Skeleton of a right robot hand, tying finger and thumb drives to the wrist. Millimetres: x toward the little finger, y toward the palm, z up from the wrist face.

- Wrist seat z = 15; four M3 at x, y = ±5.8.
- Four finger drives, 13 wide, backs at y = -10.8. Knuckles x/z: -27.9/102.5, -9.3/105, 9.3/102, 27.9/98; fanned -2, 0, 2, 4°. M2 screws: two 13.7 below each knuckle, ±2.5 off its line; one 49 below.
- Thumb drive, same plane: M2 at -20/44.2, -10/44.2, -15/28.8. Its 10 mm motor lies along x at y = -3.9, z = 36.5.
- Circuit board at y = -14.3: M2 at ±23.5/59, ±12/35.7.
- Palm cover, M2 at x/z/y: -18.1/72/8, 17.2/72/8, 1/26.5/15, 14.8/26.5/13.
- Back covers, 2.2 mm screws: -18.2/81, 17.6/81, 8.8/29.1, ±6.5/22.8.
- Motor leads pass to the board. The thumb's comes with its plug through a notch in the frame's edge at z = 41; a rubber grommet then fills the notch and snaps into a hole at -22.8/38.
- The board's supply socket has its pins toward the frame, at 0/33.8. Its voltage converter sheds heat into the frame's back through a soft pad, 14 mm square and 1.2 mm thick, at 3.75/45.5.
- Loads: 78 N backward at x = -30, z = 171 (index fingertip); 294 N along z.
- 3,000 yearly.

The fingertip load bends the frame hardest just above the wrist: 78 N x 151 mm = 11.8 N·m. A plain plate there, 30 mm wide and 2.5 mm thick, would see about 380 MPa. So the plate gets ribs, 2.4 mm thick at the root and up to 17.8 mm high, in the gaps between the finger drives. Two of them run down into a 5 mm foot, which takes the wrist screws. The load sits off the middle, so it also twists the frame: 78 N x 30 mm = 2.3 N·m, about 40 MPa of shear in the plain plate.

Ribs, posts and windows in one piece, 3,000 times a year, suit die casting in A380. Ribs and posts have 1° of draft. The sole is faced, and the holes are drilled and tapped from four sides. The plate's edge and windows have 2°, since straight walls would drag on the die. They keep their size at the plate's front, where the die parts, and draw back 0.09 mm by its back face. A sharp corner between plate and foot would start cracks where the frame bends hardest, so it has a 0.5 mm radius. That clears the heads of the back covers' lowest screws, which sit 0.7 mm above the foot. The program leaves the corners sharp where the ribs meet the foot, at the roots of the palm cover's two lower posts, and along stretches of the ribs' roots between the foot and z = 46. A note on the casting's drawing has the die cut with the same 0.5 mm radius there.

Behind the finger drives the plate grows to 3.5 mm, to lead their loads into the ribs. The lead windows there have 3 mm corners, to soften the notch. The thumb's motor crosses two ribs, so a 12.5 mm hole is drilled through both, 1.25 mm clear of it all round. Short posts hold the board off the back.

CAD program (FreeCAD, mm):

```python
"""Palm frame. A ribbed plate on a foot; raw: as cast, with stock under the foot"""

import math
import FreeCAD as App
import Part
from FreeCAD import Vector

PITCH = {1.4: 0.3, 1.6: 0.35, 2: 0.4, 3: 0.5, 4.5: 0.5, 8: 1}
DRAFT = 1
WRIST_H = 15
FOOT_SCREWS = [(x, y) for x in (-5.8, 5.8) for y in (-5.8, 5.8)]
BARB_H = 1.2
DECK, DECK_T = -10.1, 1.2  # top of the palm, from the knuckle pins

FINGERS = {"index": 102.5, "middle": 105, "ring": 102, "little": 98}  # heights of the knuckles
FINGER_PITCH = 18.6
FAN = 2
KNUCKLE_Y = -8
DRIVE_W, DRIVE_BACK = 13, -15.2
HOUSING_L, PLATE_T, PLATE_BOSS = 30.7, 4, 0.8  # inside a finger drive: length of its housing, thickness of the drive's own end plate, height of that plate's boss
PLATE_Z = -HOUSING_L - PLATE_BOSS - PLATE_T
MOTOR_STACK = (9, 20, 2)
MOTOR_D = 10
MOTOR_L = sum(MOTOR_STACK)
ROD_Y, DRIVE_TOP = 12.4, -15.5  # a finger's drive, from its knuckle
BRACKET_BLOCK = 3.6
BRACKET_SCREW_X = 2.5
SWING_AT = (-15, 14.5, 41)
SWING_TILT = 8
WORM_MODULE = 0.8
WORM_PD = 9.6
WHEEL_TEETH = 32
WORM_Y, WORM_Z = -(WORM_PD + WORM_MODULE * WHEEL_TEETH) / 2, -7
FRAME_FRONT, FRAME_T = KNUCKLE_Y + ROD_Y + DRIVE_BACK, 2.5
FRAME_BACK = FRAME_FRONT - FRAME_T
FOOT_T, FOOT_HALF, FOOT_FRONT = 5, 15, 12
RIB_T, POST_D = 2.4, 3.8
FIELD_H, FIELD_PLAY, SPOT_FACE = 1, 0.5, 5  # behind the motors the plate is thicker, and stands this far from brackets and gear cases
FIELD_Y = FRAME_FRONT + FIELD_H
BOARD_GAP = 1
BOARD_Y = FRAME_BACK - BOARD_GAP
BOARD_SCREWS = [(s * x, z) for x, z in ((23.5, 59), (12, 35.7)) for s in (-1, 1)]
INLET_Z = 33.8  # pins of the supply socket
LEAD_NOTCH = (-31.5, 41, 12, 9.5)  # passes the thumb's plug, then takes a grommet: x, z, width, height
GROMMET_STUD, GROMMET_STUD_D, GROMMET_BARB_D = (-22.8, 38), 2.4, 3.4  # the barb lies sunk in the frame's front
BLOCK_SCREWS = [(-20, 44.2), (-10, 44.2), (-15, 28.8)]
RIM_SCREWS = [(-6.5, 22.8), (6.5, 22.8)]


def spot(place, *point):
    return tuple(place.multVec(Vector(*point)))


KNUCKLES = [
    App.Placement(Vector((i - 1.5) * FINGER_PITCH, KNUCKLE_Y, height), App.Rotation(Vector(0, 1, 0), (i - 1) * FAN))
    for i, height in enumerate(FINGERS.values())
]
SWING = App.Placement(Vector(*SWING_AT), App.Rotation(Vector(1, 0, 0), -SWING_TILT))


def between_drives(i, z):
    """The place (x, z) midway between two neighbouring finger drives."""
    xs = [KNUCKLES[k].Base.x + (z - KNUCKLES[k].Base.z) * math.tan(math.radians((k - 1) * FAN)) for k in (i, i + 1)]
    return round(sum(xs) / 2, 1), z


SHELL_SCREWS = [between_drives(0, 81), between_drives(2, 81), (8.8, 29.1)]
COVER_SCREWS = [(*between_drives(0, 72), 8), (*between_drives(2, 72), 8), (1, 26.5, 15), (*between_drives(2, 26.5), 13)]  # x, z, y of the post's top


def bore(at, along, d, depth, kind="drill", sink=0):
    """A machined hole. kind: drill, ream, flat (flat-bottomed) or tap; sink: diameter of its countersink."""
    r = d / 2
    core, core_depth = (round(d - PITCH[d], 2), depth + 2 * PITCH[d]) if kind == "tap" else (d, depth)
    mouth = [(sink / 2, 0), (r, sink / 2 - r)] if sink else [(r, 0)]
    below = [(core / 2, depth), (core / 2, core_depth)] if kind == "tap" else []
    point = core_depth + 0.3 * core * (kind in ("tap", "drill"))
    outline = [Vector(x, 0, z) for x, z in [(0, 0), *mouth, (r, depth), *below, (0, point), (0, 0)]]
    hole = Part.Face(Part.makePolygon(outline)).revolve(Vector(0, 0, 0), Vector(0, 0, 1), 360)
    turn = App.Rotation(Vector(0, 0, 1), Vector(*along)) * App.Rotation(Vector(0, 0, 1), 37)
    hole.Placement = App.Placement(Vector(*at), turn)
    return hole


UP = (0, 0, 1)
FORWARD = (0, 1, 0)
BACKWARD = (0, -1, 0)


def drafted(points, depth, taper):
    """A block on the plane of the plate's front, depth along y; its outline, counterclockwise (x, z), shrinks by the taper."""
    less = abs(depth) * math.tan(math.radians(taper))
    near = [Vector(x, FRAME_FRONT, z) for x, z in points]
    far = []
    for before, point, after in zip(near[-1:] + near[:-1], near, near[1:] + near[:1]):
        m = Vector(0, -1, 0).cross(point - before).normalize()
        n = Vector(0, -1, 0).cross(after - point).normalize()
        far.append(point + (m + n) * (less / (1 + m.dot(n))) + Vector(0, depth, 0))
    return Part.makeLoft([Part.makePolygon(near + near[:1]), Part.makePolygon(far + far[:1])], True, True)


def rounded_rectangle(width, height, r):
    """A wire about the origin, in the XZ plane."""
    arcs = []
    for n, (sx, sz) in enumerate([(1, 1), (-1, 1), (-1, -1), (1, -1)]):
        centre = Vector(sx * (width / 2 - r), 0, sz * (height / 2 - r))
        angles = [(n + part) * math.pi / 2 for part in (0, 0.5, 1)]
        arcs.append([centre + Vector(r * math.cos(t), 0, r * math.sin(t)) for t in angles])
    edges = []
    for n, arc in enumerate(arcs):
        edges += [Part.Arc(*arc).toShape(), Part.makeLine(arc[2], arcs[(n + 1) % 4][0])]
    return Part.Wire(edges)


def window(x, z, width, height, r, depth, taper, turn=0):
    """The space of a rounded window that widens from the plate's front, depth along y."""
    more = abs(depth) * math.tan(math.radians(taper))
    near = rounded_rectangle(width, height, r)
    far = rounded_rectangle(width + 2 * more, height + 2 * more, r + more)
    far.translate(Vector(0, depth, 0))
    space = Part.makeLoft([near, far], True, True)
    space.rotate(Vector(0, 0, 0), Vector(0, 1, 0), turn)
    space.translate(Vector(x, FRAME_FRONT, z))
    return space


def slot(a, b, r, y):
    """A wire at the distance r around the line from a to b, on the plane at y."""
    a, b = Vector(a[0], y, a[1]), Vector(b[0], y, b[1])
    along = (b - a).normalize() * r
    side = along.cross(Vector(0, 1, 0))
    return Part.Wire([
        Part.makeLine(a + side, b + side),
        Part.Arc(b + side, b + along, b - side).toShape(),
        Part.makeLine(b - side, a - side),
        Part.Arc(a - side, a - along, a + side).toShape(),
    ])


def peg(x, z, y0, y1, d):
    """A drafted round boss along y, d across at y0, thickening toward y1."""
    length = abs(y1 - y0)
    return Part.makeCone(d / 2, d / 2 + length * math.tan(math.radians(DRAFT)), length, Vector(x, y0, z), Vector(0, y1 - y0, 0))


BRACKET_SCREW_Z = DRIVE_TOP + BRACKET_BLOCK / 2
DRIVE_SCREWS = [spot(k, x, 0, z)[::2] for k in KNUCKLES for x, z in ((-BRACKET_SCREW_X, BRACKET_SCREW_Z), (BRACKET_SCREW_X, BRACKET_SCREW_Z), (0, DRIVE_TOP + PLATE_Z + PLATE_T / 2))]
LEAD_Z = DRIVE_TOP + PLATE_Z + PLATE_T + MOTOR_L - 2.5
FRAME_BORES = (
    [bore((x, FRAME_BACK, z), FORWARD, 2.2, FRAME_T + 0.2, sink=4.5) for x, z in DRIVE_SCREWS + BLOCK_SCREWS]
    + [bore((x, FRAME_BACK, z), FORWARD, 2.4, FRAME_T + 0.2) for x, z in SHELL_SCREWS + RIM_SCREWS]
    + [bore((x, FIELD_Y, z), BACKWARD, SPOT_FACE, FIELD_H, "flat") for x, z in SHELL_SCREWS[:2]]
    + [bore((x, BOARD_Y, z), FORWARD, 2, 4, "tap") for x, z in BOARD_SCREWS]
    + [bore((x, y, z), BACKWARD, 2, 5.5, "tap") for x, z, y in COVER_SCREWS]
    + [bore((GROMMET_STUD[0], FRAME_FRONT, GROMMET_STUD[1]), BACKWARD, *size) for size in ((GROMMET_STUD_D, FRAME_T + 0.2), (GROMMET_BARB_D + 0.2, BARB_H + 0.2, "flat"))]
    + [bore((x, y, WRIST_H), UP, 3, FOOT_T + 1.2, "tap") for x, y in FOOT_SCREWS]
)
RIBS = [(between_drives(0, 62), between_drives(0, 72), 3), (between_drives(1, 47), between_drives(1, 89), 7), ((1.6, 18), between_drives(1, 50), 7), ((13, 18), between_drives(2, 26.5), 2), (between_drives(2, 26.5), between_drives(2, 72), 7)]
MOTOR_WINDOW = bore((between_drives(2, 43)[0] + RIB_T, *spot(SWING, 0, WORM_Y, WORM_Z)[1:]), (-1, 0, 0), MOTOR_D + 2.5, 20.5, "flat")  # the swing motor lies through two ribs
LEAD_WINDOWS = [(*spot(k, 0, 0, LEAD_Z - 2)[::2], 7.6, 7.6, 3) for k in KNUCKLES]


def frame_field(outline):
    """The thicker part of the plate, which leads the fingers' loads into the ribs; the brackets sit in pockets that open into the lead windows."""
    edge = [spot(k, x, 0, DRIVE_TOP + PLATE_Z + PLATE_T + FIELD_PLAY)[::2] for k in KNUCKLES for x in (-DRIVE_W / 2, DRIVE_W / 2)]
    taper = 3 * DRAFT
    field = drafted([*edge, (40, 110), (-40, 110)], FIELD_H, taper).common(drafted(outline, FIELD_H, taper))
    spaces = [window(*size, FIELD_H, taper) for size in LEAD_WINDOWS]
    for i, k in enumerate(KNUCKLES):
        x, z = spot(k, 0, 0, DRIVE_TOP / 2)[::2]
        spaces.append(window(x, z, DRIVE_W + 2 * FIELD_PLAY, 2 * FIELD_PLAY - DRIVE_TOP, 1, FIELD_H, taper, (i - 1) * FAN))
        neck = [spot(k, x, 0, DRIVE_TOP + z)[::2] for x, z in ((-3, -3), (3, -3), (3, 3), (-3, 3))]
        spaces.append(drafted(neck, FIELD_H, -taper))
    return field.cut(spaces)


raw = False

spans = [(-5, 6.2), (-6.2, 6.2), (-6.2, 6.2), (-6.2, 5)]  # the outer corners stand 0.5 clear of the shell
top = [spot(k, x, 0, DECK - DECK_T + 0.1)[::2] for k, span in zip(KNUCKLES, spans) for x in span]
sole = WRIST_H - 0.8  # the stock that is faced off
outline = [(-FOOT_HALF, sole), (FOOT_HALF, sole), (FOOT_HALF, 20), (22, 28), (27.5, 41), (32, 78), *top[::-1], (-32.2, 78), (-30, 42), (-25, 28), (-FOOT_HALF, 20)]
windows = LEAD_WINDOWS + [(*LEAD_NOTCH, 1.5), (25, 37, 11, 7.6, 1.5), (0, INLET_Z, 10.5, 4, 1.5)]
frame = drafted(outline, -FRAME_T, 2 * DRAFT)  # the die parts at the plate's front
frame = frame.cut([window(*size, -FRAME_T, 2 * DRAFT) for size in windows])

foot = [(-FOOT_HALF, sole), (FOOT_HALF, sole), (FOOT_HALF, WRIST_H + FOOT_T), (-FOOT_HALF, WRIST_H + FOOT_T)]
frame = frame.fuse(drafted(foot, FOOT_FRONT - FRAME_FRONT, DRAFT))
for x, z, y in COVER_SCREWS:
    frame = frame.fuse(peg(x, z, y, FRAME_FRONT, POST_D))
for a, b, y in RIBS:
    less = (y - FRAME_FRONT) * math.tan(math.radians(DRAFT))
    frame = frame.fuse(Part.makeLoft([slot(a, b, RIB_T / 2, FRAME_FRONT), slot(a, b, RIB_T / 2 - less, y)], True, True))
frame = frame.removeSplitter()

# The long roots of the ribs, inside the plate's outline
roots = [e for e in frame.Edges if e.Length > 12 and abs(e.CenterOfMass.y - FRAME_FRONT) < 0.01]
roots = [e for e in roots if abs(e.CenterOfMass.x) < 19 and WRIST_H + FOOT_T + 1 < e.CenterOfMass.z < 85]
frame = frame.makeFillet(0.5, roots)

frame = frame.fuse(frame_field(outline)).removeSplitter()
# The roots of ribs and posts, above the field's lower edge
roots = [e for e in frame.Edges if e.Length > 6 and abs(e.CenterOfMass.y - FIELD_Y) < 0.01]
roots = [e for e in roots if abs(e.CenterOfMass.x) < 21 and 60 < e.CenterOfMass.z < 85]
frame = frame.makeFillet(0.5, roots)

for x, z in BOARD_SCREWS:
    frame = frame.fuse(peg(x, z, BOARD_Y, FRAME_BACK, 4))

# A bar sunk in plate and foot rounds their corner; the corners and roots left sharp get the same radius by a note on the drawing
bar_l = 2 * (FOOT_HALF - 0.1)
bar = Part.makeBox(bar_l, 0.9, 0.9, Vector(-bar_l / 2, FRAME_FRONT - 0.45, WRIST_H + FOOT_T - 0.45))
bar = bar.cut(Part.makeCylinder(0.5, bar_l + 2, Vector(-bar_l / 2 - 1, FRAME_FRONT + 0.48, WRIST_H + FOOT_T + 0.48), Vector(1, 0, 0)))
frame = frame.fuse(bar).removeSplitter()

if not raw:
    frame = frame.cut(Part.makeBox(40, 40, 5, Vector(-20, -20, WRIST_H - 5)))
    frame = frame.cut([*FRAME_BORES, MOTOR_WINDOW]).removeSplitter()

result = frame
Part.show(result)
```
